Roof of the electronics cage on a racing quadcopter. It ties the two side walls together, carries the video transmitter underneath and sometimes a 120 g action camera on top. Positions lie in its own plane, from the centre, with the nose forward.

- Walls: 4.5 mm thick, centred 16.5 mm either side. Each has M2.5 threads 43 and 21 mm ahead and 22.5 mm behind. The screws are 5 mm long and need at least 3 mm of thread.
- Transmitter: 21 mm wide and 30 mm long, centred 8 mm behind. Two ties, 2.5 mm wide, hold it 0.5 mm ahead and 8.5 mm behind.
- Antenna nut: on the centreline, 26.5 to 34.5 mm behind, 9.2 mm over its corners, axis 4.3 mm below the underside. It must turn freely.
- Nose camera: pivot 30.7 mm ahead and 17 mm below the underside. Its 17 mm lens reaches 21.5 mm from the pivot and tilts up to 36 degrees from this plane.
- Weight counts, and crashes are frequent. 1,500 a year.

Two neighbours break through this plate's plane. With the camera fully up, a lens of this size can reach 2.5 mm above the underside, so the nose has a V-shaped notch that widens from 9 to 24 mm. The antenna nut's corners rise 0.3 mm above the underside, so a 6 mm notch in the tail lets it turn.

The plate is 1.5 mm aluminium 7075-T6, routed from sheet. With 5 mm screws that leaves 3.5 mm to enter the walls. Six 2.7 mm holes take the screws.

One long slot each side, 5.5 x 22.5 mm, serves both ties. It straddles the transmitter's edge, so each tie slants out through it and runs down beside the unit. Slot corners have a 0.8 mm radius for the router's cutter. Two slanted slots near the nose, two 2.2 mm holes at the tail and a slight waist complete the outline. An action camera that merely lay on the plate would come loose in flight, and 120 g can hurt someone. So a 10 mm hook-and-loop strap goes through the two slanted slots, which are 10.5 mm long and deburred, and round the camera. A 3 mm rubber pad under the camera keeps it from sliding and lifts it off the 1.4 mm screw heads.

The part in build123d (millimetres):

```python
"""Top plate."""

import math
from build123d import *

CAGE_GAP = 28.5
FRAME_T = 4.5
FRAME_X = (CAGE_GAP + FRAME_T) / 2
ROOF_SCREWS = (-43, -21, 22.5)  # y, along each wall; the nose is toward -y
TOP_T = 1.5
TOP = [(4.5, -33.5, 3), (12, -47.5, 1.5), (16.5, -47.5, 1.5), (19, -45, 1.5), (19, -16, 2), (17.3, -13.5, 2), (17.3, 3, 2), (19, 6.5, 2),
       (19, 24.5, 2), (11, 31, 3), (3, 31, 1), (3, 25.5, 2.5)]
TIE_SLOT, TIE_SLOT_AT = (5.5, 22.5), (10, 3.5)
NOSE_SLOT, NOSE_SLOT_AT, NOSE_SLOT_TURN = (3.5, 10.5), (8.5, -25), 7  # for the action camera's 10 mm strap; deburred
AERIAL_HOLE, AERIAL_HOLE_AT = 2.2, (6.5, 27.3)
M25_CLEAR = 2.7
SLOT_R = 0.8


def rounded(corners):
    """A face from corners (x, y, radius)."""
    points, runs = [Vector(x, y) for x, y, _ in corners], []
    for k, (p, (_, _, r)) in enumerate(zip(points, corners)):
        a, b = (points[k - 1] - p).normalized(), (points[(k + 1) % len(points)] - p).normalized()
        half = math.radians(a.get_angle(b)) / 2
        runs.append((p + a * (r / math.tan(half)), p + (a + b).normalized() * (r / math.sin(half) - r), p + b * (r / math.tan(half))) if r else (p,))
    edges = [Edge.make_three_point_arc(*run) for run in runs if len(run) > 1]
    edges += [Edge.make_line(runs[k - 1][-1], run[0]) for k, run in enumerate(runs)]
    face = Face(Wire(edges))
    return face if face.normal_at().Z > 0 else -face


def both_sides(half):
    """Corners of the +x side, followed by their mirror image."""
    return half + [(-x, *rest) for x, *rest in reversed(half)]


ROOF_HOLES = [(x * FRAME_X, y) for x in (1, -1) for y in ROOF_SCREWS]

with BuildPart() as plate:
    with BuildSketch():
        add(rounded(both_sides(TOP)))
        with Locations(*ROOF_HOLES):
            Circle(M25_CLEAR / 2, mode=Mode.SUBTRACT)
        for side in (1, -1):
            with Locations((side * TIE_SLOT_AT[0], TIE_SLOT_AT[1])):
                RectangleRounded(*TIE_SLOT, SLOT_R, mode=Mode.SUBTRACT)
            with Locations((side * NOSE_SLOT_AT[0], NOSE_SLOT_AT[1])):
                RectangleRounded(*NOSE_SLOT, SLOT_R, rotation=side * NOSE_SLOT_TURN, mode=Mode.SUBTRACT)
            with Locations((side * AERIAL_HOLE_AT[0], AERIAL_HOLE_AT[1])):
                Circle(AERIAL_HOLE / 2, mode=Mode.SUBTRACT)
    extrude(amount=TOP_T)

result = plate.part
```
